A disposable syringe tip slides sideways into a pipette's foot, and this spring holds its flange down while the piston draws liquid. Filling pulls with 9.3 N plus the friction of the piston's lip; aim for 28 N. Sliding the tip in may take 25 N at most.

Measure from the drive frame's end face and the tip's axis.

- Seat on the frame: 13 mm in front of the axis, reaching 8.2 mm back from the end face. It has two 2 mm pegs, 5.6 mm back and 6.5 mm to each side, and a 2 mm screw on the middle plane, 4.6 mm back.
- Flange: 24 mm across, with a 17.6 mm opening; its top is 5 mm beyond the end face. It enters from behind the axis.
- At full stroke a 10.6 mm disc on the piston stands 2 to 3.4 mm beyond the end face.
- Fixed abutments stand 10.05 mm to each side.
- Two 3 mm guide rods, 7.3 mm in front and 6 mm to each side, end 2 mm beyond the end face.

Conditions: 15 to 40 °C, ethanol vapour. Quantity: 10,000 a year.

There are only 5 mm between frame and flange, so a leaf bent down from the frame's seat suits better than coils. It is stamped from 0.4 mm stainless 301 spring strip, with 1.6 mm inside radii because hard strip cracks in tight bends.

The leaf is a fork. Its web ends 6.5 mm in front of the axis, and its 3 mm legs are 13.6 mm apart, so the piston's 10.6 mm disc passes between them. The legs' outer edges, at 9.8 mm, reach past the flange's opening, whose radius is 8.8 mm, yet clear the abutments by 0.25 mm.

A second bend of 34° makes a rounded crest that presses the flange on a line about 1 mm from the axis, so it hardly tilts the tip. Beyond the crest the legs slope away and lead the flange in: their free ends stand 4.5 mm beyond the end face, 0.5 mm short of the flange's top.

The first bend carries about 28 N x 12.2 mm / (19.6 x 0.4² / 6 mm³) = 650 MPa, which hard 301 stands. The 28 N is an estimate to be tested.

The program draws the leaf in its free shape. With a first bend of 74° the crest would stand 5 mm beyond the end face, only touch the flange and press with 0 N instead of 28 N. The leaf gives about 23 N per mm at the crest, so the free crest must stand 28 / 23 = 1.2 mm farther out, at 6.2 mm: the first bend is therefore 67.5°, measured after springback.

CAD program (FreeCAD, mm):

```python
"""Flange spring, drawn in its free shape; the flange presses the crest back 1.2 mm.

x = 0 is the drive frame's end face, with +x toward the flange.
z = 0 is the seat, 13 mm in front of the tip's axis, with +z to the front.
FRAME_TO, FRAME_SCREWS and FRAME_PEGS count x from a face 9 mm beyond the end face.
"""

import math

import FreeCAD as App
import Part
from FreeCAD import Vector

CLEAR = 2.2
FRAME_TO = -9
FRAME_SCREWS = [(-13.6, 0), (-98.4, 0)]
FRAME_PEGS = [(-14.6, -6.5), (-14.6, 6.5)]
FLANGE_SPRING = {"t": 0.4, "r": 1.6, "k": 0.5, "bends": [(0, -67.5), (13.2, -34)]}  # angles after springback


def block(x0, x1):
    """A block that spans the sheet from x0 to x1."""
    return Part.makeBox(x1 - x0, 100, 6, Vector(x0, -50, -1))


def outline(corners):
    """A face through square corners (x, y, radius)."""
    points = [Vector(x, y, 0) for x, y, radius in corners]
    arcs = []
    for i, (x, y, radius) in enumerate(corners):
        corner = points[i]
        back = (points[i - 1] - corner).normalize() * radius
        ahead = (points[(i + 1) % len(points)] - corner).normalize() * radius
        middle = corner + (back + ahead) * (1 - math.sqrt(0.5))
        arcs.append((corner + back, middle, corner + ahead))
    edges = []
    for i, arc in enumerate(arcs):
        edges.append(Part.LineSegment(arcs[i - 1][2], arc[0]).toShape())
        edges.append(Part.Arc(*arc).toShape())
    return Part.Face(Part.Wire(edges))


def allowance(sheet, angle):
    return math.radians(abs(angle)) * (sheet["r"] + sheet["k"] * sheet["t"])


def folded(flat, sheet):
    """The flat blank, bent across x."""
    parts, place = [], App.Placement()
    for x, angle in sheet["bends"]:
        done, end = flat.cut(block(x, 99)), x + allowance(sheet, angle)
        z = sheet["t"] + sheet["r"] if angle > 0 else -sheet["r"]
        axis = Vector(0, -math.copysign(1, angle), 0)
        knees = [face.revolve(Vector(x, 0, z), axis, abs(angle)) for face in done.Faces if face.CenterOfMass.x > x - 1e-5]
        parts += [part.transformed(place.toMatrix()) for part in done.Solids + knees]
        turn = App.Placement(Vector(x, 0, z), App.Rotation(Vector(0, 1, 0), -angle))
        place = place * turn * App.Placement(Vector(-end, 0, -z), App.Rotation())
        flat = flat.cut(block(-99, end))
    parts += [part.transformed(place.toMatrix()) for part in flat.Solids]
    return parts[0].multiFuse(parts[1:]).removeSplitter()


def both_sides(half):
    return half + [(c[0], -c[1], *c[2:]) for c in half[::-1]]


FLANGE_SPRING_FLAT = both_sides([(-8, -9.8, 1), (23, -9.8, 1), (23, -6.8, 1), (8, -6.8, 3)])
FLANGE_SPRING_HOLES = [(x - FRAME_TO, y) for x, y in (FRAME_SCREWS[0], *FRAME_PEGS)]

flat = outline(FLANGE_SPRING_FLAT).extrude(Vector(0, 0, FLANGE_SPRING["t"]))
for x, y in FLANGE_SPRING_HOLES:
    flat = flat.cut(Part.makeCylinder(CLEAR / 2, FLANGE_SPRING["t"] + 2, Vector(x, y, -1)))

result = folded(flat, FLANGE_SPRING)
Part.show(result)
```
